Design the rigid body of a mower's drive wheel, between a steel hub and a soft tyre. Datum: the wheel's axis and the plane of its inner edge, z = 0, z outward.

- Hub: 18 mm across, z = 8 to 27.5. From z = 12 to 23 it is 21 mm across, with eight round lobes reaching 24.2. The hub's ends are clamped, so they must stay free.
- Tyre: moulded over the rim, 197 mm inside and 41.5 wide.
- A cover closes the outside from z = 27. Its edge has a bead 191.2 mm across at z = 31.5 to 32.5, and it must come off with a plain rod from behind.
- A fixed bearing sleeve of 17 mm radius reaches in to z = 6.5.
- Loads: 7 N m, and 380 N on the tyre.
- Water must drain. 40,000 a year.

The body is injection-moulded in PC-ABS, which is tough against kerbs, directly round the hub. The lobes then carry the torque: 7 N m over eight lobes at about 11.3 mm radius is 77 N each, or 4.4 MPa on their flanks. The plastic stops 0.5 mm short of the hub at both ends, so the clamping goes through steel only.

A 3 mm web at z = 24 to 27 joins hub and rim. Eight ribs of about 2 mm stand behind it, 13.5 mm deep near the hub and about 21 at the rim, clear of the bearing sleeve. The rim is about 3 mm thick and slightly crowned.

Outside the web a shallow groove takes the cover's bead, behind a lip 190.3 mm across. It is shallow enough to strip out of the mould, which needs no slides. Two 8 mm holes in the web at 87 mm radius let water out and the rod in.

CAD program (CadQuery, mm):

```python
"""Wheel."""

import math
import cadquery as cq

WALL = 3
THIN_R = 1.2
RIM_R = 98.5
CAP_R = 95
TYRE_W = 41.5
TREAD_MID = 22
WEB_Z = 24
HUB_Z = (8, 27.5)
PRY_R = 87
HUB_D = 18
HUB_ROOT = 21
HUB_LOBES = 8
LOBE_D = 4.4
LOBE_Z = (12, 23)

web, face, nave, low = WEB_Z + WALL, TYRE_W, HUB_ROOT / 2 + 3.6, HUB_Z[0] + 0.5  # the hub stands proud at both ends


def blade(points, widths):
    """A plate on a flat outline (x, z), as thick at each corner as widths says."""
    sides = [
        cq.Wire.makePolygon([cq.Vector(x, side * w / 2, z) for (x, z), w in zip(points, widths)], close=True)
        for side in (-1, 1)
    ]
    return cq.Workplane(obj=cq.Solid.makeLoft(sides, True))


def on_wall(point):
    """Whether a point lies on the nave or the inside of the rim, clear of their open ends."""
    r = math.hypot(point.x, point.y)
    on_nave = nave - 1 < r < nave + 1 and low + 1 < point.z < web + 1
    on_rim = CAP_R < r < CAP_R + 1 and 1 < point.z < web + 1
    return on_nave or on_rim


def inside_corner(edge):
    """The inside corners of the web, spokes, nave and rim run from wall to wall."""
    return on_wall(edge.startPoint()) and on_wall(edge.endPoint())


def hub_lobes(z0, z1):
    return (
        cq.Workplane("XY", origin=(0, 0, z0))
        .circle(HUB_ROOT / 2)
        .extrude(z1 - z0)
        .union(
            cq.Workplane("XY", origin=(0, 0, z0))
            .polarArray(HUB_ROOT / 2 - 0.6, 0, 360, HUB_LOBES)
            .circle(LOBE_D / 2)
            .extrude(z1 - z0)
        )
    )


def hub_blank():
    return (
        cq.Workplane("XY", origin=(0, 0, HUB_Z[0]))
        .circle(HUB_D / 2)
        .extrude(HUB_Z[1] - HUB_Z[0])
        .union(hub_lobes(*LOBE_Z))
    )


def wheel_body():
    """The wheel with its hub's room still filled. Its z counts from the inner edge of the rim."""
    wheel = (
        cq.Workplane("XZ")
        .polyline([
            (0, low), (nave, low), (nave + 0.3, WEB_Z), (CAP_R + 0.1, WEB_Z), (CAP_R + 0.5, 0),
            (RIM_R - 0.4, 0), (RIM_R, TREAD_MID), (RIM_R - 0.4, face), (CAP_R + 0.4, face),
            (CAP_R + 0.2, web + 8), (CAP_R + 0.15, web + 6.1), (CAP_R + 0.8, web + 5.5),
            (CAP_R + 0.7, web), (0, web),
        ])
        .close()
        .revolve(360, (0, 0), (0, 1))
    )

    outline = [(13, WEB_Z + 1), (13, low + 2), (24, low + 2), (96.5, 3), (96.5, WEB_Z + 1)]
    spoke = blade(outline, [1.7 + 0.025 * z for _, z in outline])
    for k in range(8):
        wheel = wheel.union(spoke.rotate((0, 0, 0), (0, 0, 1), 22.5 + 45 * k))

    wheel = wheel.edges().filter(inside_corner).fillet(THIN_R)

    # water drains here, and a rod pushes the cover off
    pry_holes = (
        cq.Workplane("XY", origin=(0, 0, WEB_Z))
        .polarArray(PRY_R, 45, 360, 2)
        .circle(8 / 2)
        .extrude(WALL)
    )
    return wheel.cut(pry_holes)


result = wheel_body().cut(hub_blank())
```
